This idler links a 20-tooth pinion, 12.5 mm away, to two 60-tooth wheels, each 22.5 mm away. All are module 0.5 spur gears with 20° pressure angle. It runs free on a 4.95 mm steel pin, between a head and a clip 5.25 mm apart. The head's top is the datum.

The two wheels lie from 0 to 2.5 mm. To free them, a fitter pushes the pin and idler down 3.5 mm and turns each wheel as he likes. A spring of about 4 N then has to bring the idler back into both, whatever their positions. The wheels' lower tooth ends are pointed for this. The pinion is long and stays in mesh.

From 3.2 mm up, other gears come within 5.1 mm of the pin's axis. Speed and load are tiny. Quantity 1,000 a year; dry, closed box.

Getting back into mesh is the real task. With square tooth ends, tooth would land on tooth and 4 N would not turn anything. So I point the upper ends: an 82° vee along each gap, 0.97 mm deep, wide enough that neighbouring vees meet over the tooth. No flat is left to land on, and the slopes turn the wheels into place.

The pinion's distance gives the teeth: 2 × 12.5 / 0.5 − 20 = 30, which also suits the wheels at 22.5 mm. The toothed part is 2.5 mm high, to match them, and stays 0.7 mm below the gears above.

A disc so thin would tilt on its pin. I carry on upward with a hub, 7.5 mm across, which passes between the upper gears. The whole is 5.05 mm long, with 0.2 mm of end play and a reamed 5 mm bore. Brass C360 cuts cleanly at this tooth size and runs well on a steel pin.

CAD program (build123d, mm):

```python
"""Plunger gear."""

import math
from build123d import *

LEAD_IN = 0.5
HELIX = 45
FINE = 0.5
FINE_BACKLASH = 0.06
Z_IDLER = 30
POINT_ANGLE = 82
POINT_DEEP = 0.97
TOP_T = 6.35
FINE_WIDE = 2.5
END_PLAY = 0.2
SETTING_D = 5
SPRING = (0.7, 9, 3.5, 13, 9.5)
GEAR_GAP = 0.7
tan, sin, cos = (lambda a, f=f: f(math.radians(a)) for f in (math.tan, math.sin, math.cos))


def polar(r, angle):
    return (r * cos(angle), r * sin(angle))


def stepped(start, steps, chamfer=LEAD_IN, inside=False, sharp=()):
    """(r, z) corners of a turned face from its (diameter, end) steps; edges are chamfered, but those at the z in sharp."""
    way, corners = -1 if inside else 1, []
    for k, (d, end) in enumerate(steps):
        for z, side in ((steps[k - 1][1] if k else start, 1), (end, -1)):
            rise = way * (d - steps[k - side][0]) / 2 if 0 <= k - side < len(steps) else chamfer
            c = 0 if z in sharp else min(chamfer, rise)
            corners += [(d / 2 - way * c, z), (d / 2, z + side * c)][::side] if c > 0.01 else [(d / 2, z)]
    return [p for k, p in enumerate(corners) if not k or math.dist(p, corners[k - 1]) > 1e-6]


def half_section(outside, bore=None):
    """The sketch that is revolved about z."""
    inner = bore or [(0, outside[0][1]), (0, outside[-1][1])]
    with BuildSketch(Plane.XZ) as section:
        Polygon(*outside, *inner[::-1], align=None)
    return section.sketch


def tip_d(module, teeth, helix=0):
    return module * (teeth / cos(helix) + 2)


def gear_outline(module, teeth, backlash, helix=0):
    """A 20 degree involute gear, square to its axis; a tooth stands on x."""
    pressure = math.atan(tan(20) / cos(helix))
    pitch_r = module * teeth / 2 / cos(helix)
    base, root, tip = pitch_r * math.cos(pressure), pitch_r - 1.25 * module, pitch_r + module
    involute = lambda a: math.tan(a) - a
    half = lambda r: math.degrees(math.pi / 2 / teeth - backlash / 2 / pitch_r + involute(pressure) - involute(math.acos(min(base / r, 1))))
    foot, step, edges = max(base, root), 360 / teeth, []
    for a in (k * step for k in range(teeth)):
        for side in (-1, 1):
            edges.append(Edge.make_three_point_arc(*[polar(r, a + side * half(r)) for r in (foot, (foot + tip) / 2, tip)]))
            if root < base:
                edges.append(Edge.make_line(polar(root, a + side * half(foot)), polar(foot, a + side * half(foot))))
        edges.append(Edge.make_line(polar(tip, a - half(tip)), polar(tip, a + half(tip))))
        edges.append(Edge.make_line(polar(root, a + half(foot)), polar(root, a + step - half(foot))))
    return Face(Wire(edges))


def toothed(outside, bore, module, teeth, backlash, z0, z1, helix=0):
    """A turned blank with teeth from z0 to z1; helical ones are right-handed."""
    outline, root = gear_outline(module, teeth, backlash, helix), tip_d(module, teeth, helix) / 2 - 2.25 * module
    hub = [(root - 0.1 if r > root and z0 <= z <= z1 else r, z) for r, z in outside]
    with BuildPart() as gear:
        if helix:
            add(Pos(0, 0, z0) * Solid.extrude_linear_with_rotation(outline, (0, 0, 0), (0, 0, z1 - z0), twist(module, teeth, z1 - z0)))
        else:
            extrude(Pos(0, 0, z0) * outline, z1 - z0, dir=(0, 0, 1))
        if outside[0][1] < z0 or outside[-1][1] > z1:
            revolve(half_section([p for k, p in enumerate(hub) if not k or p != hub[k - 1]]), Axis.Z)
        if bore:
            revolve(half_section(bore), Axis.Z, mode=Mode.SUBTRACT)
    return gear.part


def twist(module, teeth, length):
    return 360 * length * sin(HELIX) / (math.pi * module * teeth)


SETTING_CLIP = (4, SPRING[4] + 1, 0.75)
CAM_TEETH = (-TOP_T - 0.3 - FINE_WIDE, -TOP_T - 0.3)
SETTING_TEETH = (CAM_TEETH[0] - GEAR_GAP, CAM_TEETH[1])
IDLER_Z = SETTING_TEETH[0] - FINE_WIDE  # the idler and its two wheels run under the other gears
PLUNGER_CLIP = (SETTING_CLIP[0], -TOP_T - SETTING_CLIP[2], SETTING_CLIP[2])
IDLER_LONG = PLUNGER_CLIP[1] - END_PLAY - IDLER_Z
PLUNGER_GEAR = stepped(0, [(tip_d(FINE, Z_IDLER), FINE_WIDE), (7.5, IDLER_LONG)], 0.2), stepped(0, [(SETTING_D, IDLER_LONG)], 0.3, inside=True)


def point_r(teeth):
    """Where the vee between two pointed teeth ends, just outside their roots."""
    return FINE * (teeth / 2 - 1)


def point_teeth(teeth, z, way):
    """Points the tooth ends in the face at z with a vee along each gap, downward (-1) or upward (1)."""
    tip, top, half = z + way * POINT_DEEP, z - way * 0.2, (POINT_DEEP + 0.2) * tan(POINT_ANGLE / 2)
    with BuildPart(mode=Mode.PRIVATE) as vee:
        with BuildSketch(Plane.YZ):
            Polygon((0, tip), (-half, top), (half, top), align=None)
        extrude(amount=3 * FINE)
        with BuildSketch(Plane.YZ):
            Polygon((0, tip), (0, top), (half, top), align=None)
        revolve(axis=Axis.Z, revolution_arc=180)
    with PolarLocations(point_r(teeth), teeth, 180 / teeth):
        add(vee.part, mode=Mode.SUBTRACT)


with BuildPart() as gear:
    add(toothed(*PLUNGER_GEAR, FINE, Z_IDLER, FINE_BACKLASH, 0, FINE_WIDE))
    point_teeth(Z_IDLER, FINE_WIDE, -1)

result = gear.part
```
